The infeed dial of a tool grinder needs a fixed line to be read against, and the thrust bearing behind it needs shelter from abrasive dust. One ring does both.

- Datum: the front plate's face, on the feed screw's axis; z outward, in mm.
- Front plate: two M4 threads, 21.5 to the left and right of the axis.
- Thrust bearing: 28 diameter, z 0 to 9. Its loose race has to be kept central. Its outer washer, 27.8 diameter, z 6 to 9, turns with the screw.
- Two locknuts, 25 diameter, turn with the screw from z 9 to 19.
- Dial: 58 diameter, turns with the screw, its rear face at z 11.5. Nothing may touch it.
- The line is read from above, against marks that start at the dial's rear edge.
- No load but the screws' own.
- 300 a year.

The ring fills the space between front plate and dial. It is 11 mm thick, which covers the 9 mm bearing and leaves a gap of 0.5 mm to the dial, too narrow for much dust and wide enough not to rub.

The bore is 28.2 mm. It leaves 0.1 mm all round the bearing's race, 0.2 mm round its turning washer and 1.6 mm round the 25 mm locknuts. But the screws' 4.5 mm holes let the ring itself shift by 0.25 mm, so it could rub on the washer and leave the race 0.35 mm off the axis. The locknuts are therefore tightened first, so that the balls centre the race; then the ring is slipped over it and screwed down. That puts the ring within 0.1 mm of the axis, clear of the washer, and keeps the race within 0.2 mm. The outside is 58 mm like the dial, so line and marks lie at one height and can be read without parallax. That size also leaves about 3.5 mm of metal on each side of the screw heads.

The heads are sunk 4.5 mm, half a millimetre below the face, because the dial turns right in front of them. The index line is 5 mm long, 0.2 mm deep, and starts at the edge beside the dial.

With hardly any load, aluminium is enough. It turns quickly, and anodising protects it.

The model, in CadQuery:

```python
"""Index collar. z = 0 is the face beside the dial; z runs inward, to the front plate at z = 11."""

import cadquery as cq

SIDES = (-1, 1)
CLEAR = {4: 4.5, 5: 5.5, 6: 6.6, 8: 9, 10: 11, 14: 15.5}
COUNTERBORE = {4: 8, 5: 9.5, 6: 11, 8: 14}
TICK_CUTTER = 1
TICK_DEPTH = 0.2
TICK_LENGTHS = (3, 5)
THRUST_D = 28
THRUST_SEAT_D = THRUST_D + 0.2
CROSS_DIAL_D = 58
INDEX_COLLAR_H = 11
INDEX_SCREW_X = 21.5

collar = (
    cq.Workplane("XY")
    .circle(CROSS_DIAL_D / 2)
    .circle(THRUST_SEAT_D / 2)
    .extrude(INDEX_COLLAR_H)
    .edges("%CIRCLE")
    .chamfer(0.3)
    .faces("<Z")
    .workplane(origin=(0, 0, 0))
    .pushPoints([(side * INDEX_SCREW_X, 0) for side in SIDES])
    .cboreHole(CLEAR[4], COUNTERBORE[4], 4.5)
)

tick = (
    cq.Workplane("XY")
    .center(0, (CROSS_DIAL_D + TICK_CUTTER) / 2 - TICK_DEPTH)
    .circle(TICK_CUTTER / 2)
    .extrude(TICK_LENGTHS[1])
)

result = collar.cut(tick)
```
